We need the driven pulley for the wrist-bend axis. An HTD 5M belt, 9 wide with 70 teeth, comes from a 30-tooth motor pulley with rims, 90 mm away and adjustable by ±1.5.

Datum is the rear face of a 30 × 42 × 7 bearing on the same 30 mm tube; measure rearward from it. The belt's middle is at 18 and the tube ends at 24. A 4 × 4 × 10 key sits in the tube with its middle at 13, standing 1.5 proud. The pulley must locate against the bearing's inner ring only; the outer ring turns separately, in another 59 mm pulley whose face is flush with the datum. A 40 mm collar turns at 26. Peak torque is 1.7 N m, speed up to 4,500 rpm, in a dry closed case. Quantity: 1,200 yearly.

A 350 mm belt on 90 mm centres leaves 350 − 180 = 170 mm for two half wraps, so the teeth add up to 68: 30 on the motor, 38 here. That makes 59.3 mm over the teeth.

Torque is small, 1.7 N m / 15 mm = 113 N on the key, so aluminium will do. The pulley is turned from bar, its grooves are milled and its keyway broached, and 15 µm of anodising guards the teeth against belt wear. The toothed part is 13 mm wide for a 9 mm belt and has no rims: the motor pulley guides the belt, and it can slide on from the end.

The hub is 44 mm and stops 2 mm short of the neighbouring pulley. A 35 mm nose goes on to the bearing and touches only its inner ring. An M4 set screw, a quarter turn from the keyway, holds the pulley endwise.

CAD program (CadQuery, mm):

```python
"""A5 pulley: the driven pulley of the wrist-bend axis. z runs forward along the tube; the datum, the bearing's rear face, is at z = -111, and rearward is -z."""

import math
import cadquery as cq

BELT_PITCH = 5
BELT_LAND = 0.57
TUBE_TEETH = 38
GROOVE_D = 3.2
GROOVE_DEEP = 2.2
A4_PULLEY_Z = -111
A5_PULLEY_Z = -135
KEYS = {"4x4x10": (4, 4, 10, 2.5)}  # DIN 6885 A: width, height, length, depth in the shaft
TUBE_PULLEY_D = TUBE_TEETH * BELT_PITCH / math.pi - 2 * BELT_LAND

tip_r = TUBE_PULLEY_D / 2
bore_r = 30 / 2
lead = 0.5  # chamfer on each standing corner
low, high = A5_PULLEY_Z, A5_PULLEY_Z + 13  # toothed length

# (radius, z) along turned steps
outside = [
    (tip_r - lead, low),
    (tip_r, low + lead),
    (tip_r, high - lead),
    (tip_r - lead, high),
    (22, high),
    (22, A4_PULLEY_Z - 2 - lead),
    (22 - lead, A4_PULLEY_Z - 2),
    (17.5, A4_PULLEY_Z - 2),
    (17.5, A4_PULLEY_Z - lead),
    (17.5 - lead, A4_PULLEY_Z),
]
inside = [
    (bore_r + lead, low),
    (bore_r, low + lead),
    (bore_r, A4_PULLEY_Z - lead),
    (bore_r + lead, A4_PULLEY_Z),
]
pulley = (
    cq.Workplane("XZ")
    .polyline([*outside, *inside[::-1]])
    .close()
    .revolve(360, (0, 0, 0), (0, 1, 0))
)

# HTD 5M grooves
grooves = (
    cq.Workplane("XY", origin=(0, 0, low))
    .polarArray(tip_r - GROOVE_DEEP + GROOVE_D / 2 + 1, 0, 360, TUBE_TEETH)
    .slot2D(2 + GROOVE_D, GROOVE_D)
    .extrude(high - low)
)
pulley = pulley.cut(grooves)

# Width of a hub's keyway, and how far its floor is from the axis
width, height, _, deep = KEYS["4x4x10"]
to = bore_r + height - deep + 0.2
pulley = pulley.cut(cq.Workplane("XY").box(to, width, 400, centered=(False, True, True)))

# set screw thread, M4, through the hub wall into the bore
set_screw = cq.Workplane("XZ", origin=(0, 22, -117.5)).circle(4 / 2).extrude(9)
result = pulley.cut(set_screw)
```
